- Job: close the rear electronics bay of a spraying drone against rain and hosing (IP65), while the battery drops in past it.
- Datum: aircraft centre, y aft, z up from the frame's rim.
- Rim: (±170, 90), (±170, 172), (±116, 320), (0, 362), plus a hinge pod on each side out to x = ±225. In front it turns in round the battery's well, which is 176 mm wide, open at y = 90 and ends at y = 201. Its 3 mm foam seal works at 2 mm.
- Arm bolts: two M6 heads on each pod, at (±198, 204) and (±180, 216), stand up to z = 3.3.
- Six M3 threads in the frame: (±108, 150), (±211, 228), (±19, 334). Their spacing may differ from the cover's by 0.3% plus 0.05 mm.
- Battery: 175 mm wide, y = 90.5 to 200.5. Above z = 30 it overhangs to y = 221. Its plug ledge, 92 mm wide, reaches y = 253 and stops at z = 8.5.
- Socket: 44 x 22 mm at (0, 233), with a seal whose top is at z = 3 when squeezed. Two M3 posts at (±21, 251) end there too and also hold the battery's latch.
- Leads beside the socket loop up to z = 25.
- 3,000 a year.

The cover has to seal, guide the battery and fit a frame that may have shrunk differently. I mould it in PC-ABS with a 2.5 mm wall, parted at the rim.

Its main top lies at z = 28.5, over the leads and under the battery's overhang. The battery's opening is 176.5 mm wide at the bottom and flares at 30 degrees at its mouth, so the pack finds its way in. Behind it, a sunken bay has its floor at z = 3 to 5.5, which squeezes the socket's seal and leaves 3 mm under the battery's ledge.

The farthest screw is 211 mm from the socket, so it may be off by 0.68 mm. Each of the six rim screws therefore has a 3.4 x 4.4 mm slot that points at the socket: ±0.7 mm of travel along it, but only ±0.2 mm across, which keeps the cover centred. The screw heads sit in 8.3 mm wells. A hump rises behind the latch, and a shallow field lies on each side of the battery.

The model, in build123d:

```python
"""Rear cover. Here z is measured from the ground, so the frame's rim lies at REAR_TOP, 698.5."""

import functools
import math
from build123d import *

DRAFT = 1
COVER_WALL = 2.5
SEAL = 2
WHEELBASE = 2028
SIDE_BEARING = 28.8  # side rotors, degrees from the x axis
SIDE_SWEEP = 20  # side arms, degrees from the x axis
SIDE_REACH = 746  # hinge to rotor
REAR_ARM_Z = 663
FORK_BACK = 30.5
BODY_X = 170
REAR_FRONT_Y = 90
REAR_RIM = [(BODY_X, REAR_FRONT_Y), (BODY_X, 172), (116.5, 320), (0, 362)]
POD_HALF, POD_END = 35.5, 27
REAR_TOP = REAR_ARM_Z + POD_HALF
REAR_PLATEAU = [(140, REAR_FRONT_Y + 3), (140, 180), (102, 292), (0, 330)]
REAR_COVER_Z, WING_Z = 727, 706.5
COVER_FIELD, FIELD_Z = (126, 196), 719  # sunk on each side of the battery
HUMP_X, HUMP_Y, HUMP_Z = 64, 274, 743  # the rear cover's hump behind the plug
WELL_X, WELL_Y = 88, 201
WELL_FLARE = 6  # depth of the 30 degree lead-in at the well's mouth
PLUG_BAY_X, PLUG_BAY_Y, PLUG_BAY_Z = 52, 262, 704
REAR_COVER_SCREWS = [(108, 150), (211, 228), (19, 334)]
WELL_D = 8.3
WELL_BOSS = 12
WELL_FLOOR = 2.5
WELL_SLOT = (4.4, 3.4)  # the slots point at one centre, so they locate a cover and let it shrink more or less than its frame
LINK_BOARD_Y = 233
LINK_HOLES = [(x, y) for x in (-21, 21) for y in (-18, 18)]
BATTERY_SOCKET = (44, 22)


def tan(angle):
    return math.tan(math.radians(angle))


def polar(radius, angle):
    return radius * math.cos(math.radians(angle)), radius * math.sin(math.radians(angle))


def rect(x0, x1, y0, y1, radius=0):
    return [(x0, y0, radius), (x1, y0, radius), (x1, y1, radius), (x0, y1, radius)]


def both_sides(points):
    """A half outline, or a row of places, with its mirror image in x."""
    return [*points, *((-p[0], *p[1:]) for p in reversed(points) if p[0])]


def corners(points):
    """Each corner of an outline, anticlockwise: its point, its radius, and the directions that lead in and out."""
    if sum(a[0] * b[1] - b[0] * a[1] for a, b in zip(points, [*points[1:], points[0]])) < 0:
        points = points[::-1]
    spots = [Vector(p[0], p[1]) for p in points]
    return [(p, points[k][2] if len(points[k]) > 2 else 0, (p - spots[k - 1]).normalized(), (spots[(k + 1) % len(spots)] - p).normalized()) for k, p in enumerate(spots)]


def inset(points, by):
    out = []
    for p, radius, a, b in corners(points):
        q = p + Vector(-a.Y - b.Y, a.X + b.X) * (by / (1 + a.dot(b)))
        out.append((q.X, q.Y, radius and max(radius - by * math.copysign(1, a.cross(b).Z), 0.3)))
    return out


def sketch(points, z=0):
    """A closed outline; a point's third value rounds that corner."""
    up, runs, edges = Vector(0, 0, z), [], []
    for p, radius, a, b in corners(points):
        half = math.acos(max(min(a.dot(b), 1), -1)) / 2
        back = radius * math.tan(half)
        runs.append((p - a * back + up, p + (b - a).normalized() * radius * (1 / math.cos(half) - 1) + up if radius else None, p + b * back + up))
    for run, after in zip(runs, [*runs[1:], runs[0]]):
        if run[1] is not None:
            edges.append(Edge.make_three_point_arc(*run))
        if (run[2] - after[0]).length > 1e-5:
            edges.append(Edge.make_line(run[2], after[0]))
    return Wire(edges)


def prism(points, z0, z1, draft=DRAFT, on=Plane.XY):
    """The outline at z0, extruded to z1 and drawn in by the draft."""
    if not draft:
        return on.location * Solid.extrude(Face(sketch(points, z0)), (0, 0, z1 - z0))
    return on.location * Solid.make_loft([sketch(points, z0), sketch(inset(points, abs(z1 - z0) * tan(draft)), z1)], True)


def pin(x, y, z0, z1, d, draft=DRAFT, on=Plane.XY):
    """A round of diameter d at z0, drawn in toward z1."""
    base, high = Plane((x, y, z0), (1, 0, 0), (0, 0, z1 - z0)), abs(z1 - z0)
    return on.location * (Solid.make_cone(d / 2, d / 2 - high * tan(draft), high, base) if draft else Solid.make_cylinder(d / 2, high, base))


def cut(*solids):
    add(list(solids), mode=Mode.SUBTRACT)


def join(*solids):
    add(list(solids))


def pair(*solids):
    """The solids and their mirror images in x."""
    return [*solids, *(s.mirror(Plane.YZ) for s in solids)]


def side_wall(a, b, z, lean):
    """A wall through a and b at height z, which leans outward going up; the inside lies left of a to b."""
    out = Vector(b[1] - a[1], a[0] - b[0]).normalized()
    return Plane((a[0], a[1], z), z_dir=out - Vector(0, 0, tan(lean)))


def level(z, way):
    return Plane((0, 0, z), z_dir=(0, 0, way))


def faceted(planes, wall=0, symmetric=True):
    """The convex solid behind the planes and their mirror images in x, less a wall."""
    solid = Solid.make_box(1000, 1200, 1000, Plane((-500, -600, 100)))
    for plane in planes:
        for side in (1, -1) if symmetric and abs(plane.z_dir.X) > 1e-6 else (1,):
            at, out = plane.origin - plane.z_dir * wall, plane.z_dir
            solid = solid.split(Plane((side * at.X, at.Y, at.Z), z_dir=(side * out.X, out.Y, out.Z)), Keep.BOTTOM)
    return solid


SIDE_ROTOR = polar(WHEELBASE / 2, SIDE_BEARING)
SIDE_HINGE = tuple(r - a for r, a in zip(SIDE_ROTOR, polar(SIDE_REACH, SIDE_SWEEP)))


def on_pod(x, y, end):
    """A point of the hinge's frame on the +x side; end is -1 at the front and 1 at the rear."""
    c, s = polar(1, SIDE_SWEEP)
    return SIDE_HINGE[0] + x * c + y * s, end * (SIDE_HINGE[1] + x * s - y * c)


POD_SIDE_Y, POD_ROOT_Y, POD_HEEL_X = 186, 146, 202


def pod_outline(end):
    back = -FORK_BACK - 4
    return [on_pod(-62, back, end), (*on_pod(POD_END, back, end), 7), (*on_pod(POD_END, 35, end), 12), (POD_HEEL_X, end * (POD_SIDE_Y - 4)), (BODY_X - 3, end * POD_ROOT_Y), (BODY_X - 3, end * 172)]


def screw_well(x, y, seat, centre_y):
    """The counterbore and slot for an M3 cover screw on its sealing washer."""
    long, wide = WELL_SLOT
    slot = prism(rect(-long / 2, long / 2, -wide / 2, wide / 2, wide / 2), 0, WELL_FLOOR, 0, Plane((x, y, seat), (x, y - centre_y, 0), (0, 0, 1)))
    return [pin(x, y, seat + WELL_FLOOR, seat + 60, WELL_D, -DRAFT), slot]


def cover_wing(wall=0):
    """Lies on a rear pod, with the pod's rounded corners: a skirt, a slope of 30 degrees and a flat top."""
    plan, low, lean = [*pod_outline(1)[:-1], (120, 200)], REAR_TOP + SEAL, 60
    knee = low + 3 - wall * tan(lean / 2)
    rows = [(low - 2 * wall, wall - 2 * wall * tan(DRAFT)), (knee, wall + (knee - low) * tan(DRAFT))]
    rows.append((WING_Z - wall, rows[1][1] + (WING_Z - wall - knee) * tan(lean)))
    return Solid.make_loft([sketch(inset(plan, by), z) for z, by in rows], True)


def rear_cover_body(wall=0):
    low = REAR_TOP + SEAL
    rim = [(0, REAR_FRONT_Y), *REAR_RIM]
    plateau = [(0, REAR_PLATEAU[0][1]), *REAR_PLATEAU]
    slopes = [side_wall(a, b, low + 2, -math.degrees(math.atan(abs(side_wall(a, b, 0, 0).to_local_coords(Vector(*p, 0)).Z) / (REAR_COVER_Z - low - 2)))) for a, b, p in zip(rim, rim[1:], plateau[1:])]
    skirts = [side_wall(a, b, low, -DRAFT) for a, b in zip(rim, rim[1:])]
    floor = level(low - 2 * wall, -1)
    plug_bay = both_sides([(PLUG_BAY_X + 9, WELL_Y - 8), (PLUG_BAY_X, PLUG_BAY_Y)])
    with BuildPart() as body:
        add(faceted([*slopes, *skirts, floor, level(REAR_COVER_Z, 1)], wall))
        hump = [side_wall((0, HUMP_Y), (1, HUMP_Y), REAR_COVER_Z, -20), side_wall((HUMP_X, 0), (HUMP_X, 1), REAR_COVER_Z, -25), slopes[-1]]
        join(*pair(cover_wing(wall)), faceted([*hump, level(FIELD_Z, -1), level(HUMP_Z, 1)], wall))
        cut(prism(inset(rect(-COVER_FIELD[0], COVER_FIELD[0], 0, COVER_FIELD[1], 4), -wall * tan(35)), FIELD_Z - wall, REAR_COVER_Z + 1, -20))
        cut(prism(inset(rect(-WELL_X, WELL_X, 0, WELL_Y), -wall), low - 5, REAR_COVER_Z + 1, -3), prism(inset(plug_bay, -wall), PLUG_BAY_Z - wall, REAR_COVER_Z + 1, -3))
        cut(prism(inset(rect(-WELL_X, WELL_X, 0, WELL_Y), -1.2 * wall), FIELD_Z - WELL_FLARE, REAR_COVER_Z + 1, -30))
    return body.part


@functools.cache
def rear_cover_room():
    return rear_cover_body(COVER_WALL).cut(*pair(*(pin(x, y, REAR_TOP + SEAL, REAR_COVER_Z, WELL_BOSS, -DRAFT) for x, y in REAR_COVER_SCREWS)))


LATCH_SCREWS = [(x, LINK_BOARD_Y + y) for x, y in LINK_HOLES if y > 0]

with BuildPart() as cover:
    add(rear_cover_body())
    cut(rear_cover_room())
    x, y = (size / 2 + 0.3 for size in BATTERY_SOCKET)
    cut(prism(rect(-x, x, LINK_BOARD_Y - y, LINK_BOARD_Y + y, 3), PLUG_BAY_Z - COVER_WALL, PLUG_BAY_Z, -3))
    cut(*(pin(x, y, PLUG_BAY_Z - COVER_WALL, PLUG_BAY_Z, 3.4, -3) for x, y in LATCH_SCREWS))
    cut(*pair(*(s for x, y in REAR_COVER_SCREWS for s in screw_well(x, y, REAR_TOP + SEAL, LINK_BOARD_Y))))

result = cover.part
```
